A two-wheeled hobby robot carries its circuit boards on a plate above its motors and battery. Design that plate, one a year. The datum is the point above the middle of the axle, with x forward and y left.

- It rests on four posts at (±50, ±50). Their M3 studs pass through it into the board spacers.
- The wheels, 62 mm across and 44 to 50 mm from the centre line, rise 1 mm above its underside over the axle. They must slide out to 65.5 mm for removal.
- Two motor leads come up near (0, 7.5) and (31, -7.5), each with a 15.2 x 6.1 mm plug that must pass.
- A bumper lead near (69, 25) has a 7.6 x 6.1 mm plug.
- Two 1.5 mm battery leads come up near (-47, 65) and must come away with the battery, without threading their plug.
- Two M3 screws from above hold battery stops at (-20, ±16).
- No corner may lie over 100 mm from the centre.
- A hand may press on its middle with 100 N.

The plate needs no threads, only holes and slots, so laser-cut acrylic does it in one operation. I take 4 mm sheet and a 160 mm square with 40 mm cut off each corner, which keeps the corners 89 mm from the centre.

Each wheel gets a slot 36 mm long from y = 41 to 67. It clears the tyre's top in use and lets the wheel slide off.

The motor plugs measure 16.4 mm across their corners, so their holes are 18 mm. The bumper plug measures 9.8 mm and gets 12 mm. For the battery leads I cut a 5 mm notch that opens through the sloping edge, so they lift out sideways. Posts and stops have 3.4 mm clearance holes.

The weakest section crosses both wheel slots and the left motor's lead hole, and has 90 mm of width left. Over the 100 mm between posts, 100 N gives 2,500 / (90 x 4² / 6) = 10 MPa, which acrylic bears easily.

CAD program (FreeCAD, mm):

```python
"""Upper deck."""

import FreeCAD as App
import Part
from FreeCAD import Vector

M3_CLEAR = 3.4
DECK, DECK_CORNER, DECK_T = 160, 40, 4
POST_PITCH = 100
POSTS = [(sx * POST_PITCH / 2, sy * POST_PITCH / 2) for sx in (-1, 1) for sy in (-1, 1)]
WINDOW_R = 2
TYRE_SLOT = 36
TYRE_SLOT_IN = 41
WHEEL_SLOT_OUT = 67  # the wheel slides out to 65.5 as it comes off
LEFT_LEAD_HOLE, RIGHT_LEAD_HOLE, BUMPER_LEAD_HOLE = (-2, 9, 18), (31, -7.5, 18), (69, 25, 12)  # x, y, a diameter that the plug passes
PACK_NOTCH_AT, PACK_NOTCH_W = (-47, 65), 5  # open to the deck's edge: the pack's leads lift out of it
CELL_L = 50.3
PACK_REAR_X = -76
PACK_FRONT_X = PACK_REAR_X + CELL_L
CAP_ROOM = 2
CAP_WALL = 1.2
SPACER_AF = 5
STOP_PITCH = 32
PACK_STOPS = [(PACK_FRONT_X + CAP_ROOM + CAP_WALL + SPACER_AF / 2, s * STOP_PITCH / 2) for s in (-1, 1)]


def cut_square(side, corner):
    a = side / 2
    b = a - corner
    points = [(a, -b), (a, b), (b, a), (-b, a), (-a, b), (-a, -b), (-b, -a), (b, -a), (a, -b)]
    return Part.Face(Part.makePolygon([Vector(x, y, 0) for x, y in points]))


def window(y):
    box = Part.makeBox(TYRE_SLOT, WHEEL_SLOT_OUT - TYRE_SLOT_IN, DECK_T, Vector(-TYRE_SLOT / 2, y, 0))
    return box.makeFillet(WINDOW_R, [e for e in box.Edges if e.BoundBox.ZLength > DECK_T / 2])


def hole(x, y, d):
    return Part.makeCylinder(d / 2, DECK_T, Vector(x, y, 0))


def pack_notch():
    r, length = PACK_NOTCH_W / 2, 2 * PACK_NOTCH_W
    end = Part.Arc(Vector(0, r, 0), Vector(-r, 0, 0), Vector(0, -r, 0)).toShape()
    sides = Part.makePolygon([Vector(0, -r, 0), Vector(length, -r, 0), Vector(length, r, 0), Vector(0, r, 0)])
    notch = Part.Face(Part.Wire([end] + sides.Edges)).extrude(Vector(0, 0, DECK_T))
    notch.Placement = App.Placement(Vector(*PACK_NOTCH_AT, 0), App.Rotation(Vector(0, 0, 1), 135))
    return notch


deck = cut_square(DECK, DECK_CORNER).extrude(Vector(0, 0, DECK_T))
cuts = [window(TYRE_SLOT_IN), window(-WHEEL_SLOT_OUT)]
cuts += [hole(x, y, M3_CLEAR) for x, y in POSTS + PACK_STOPS]
cuts.append(pack_notch())
cuts += [hole(x, y, d) for x, y, d in (LEFT_LEAD_HOLE, RIGHT_LEAD_HOLE, BUMPER_LEAD_HOLE)]

result = deck.cut(cuts)
Part.show(result)
```
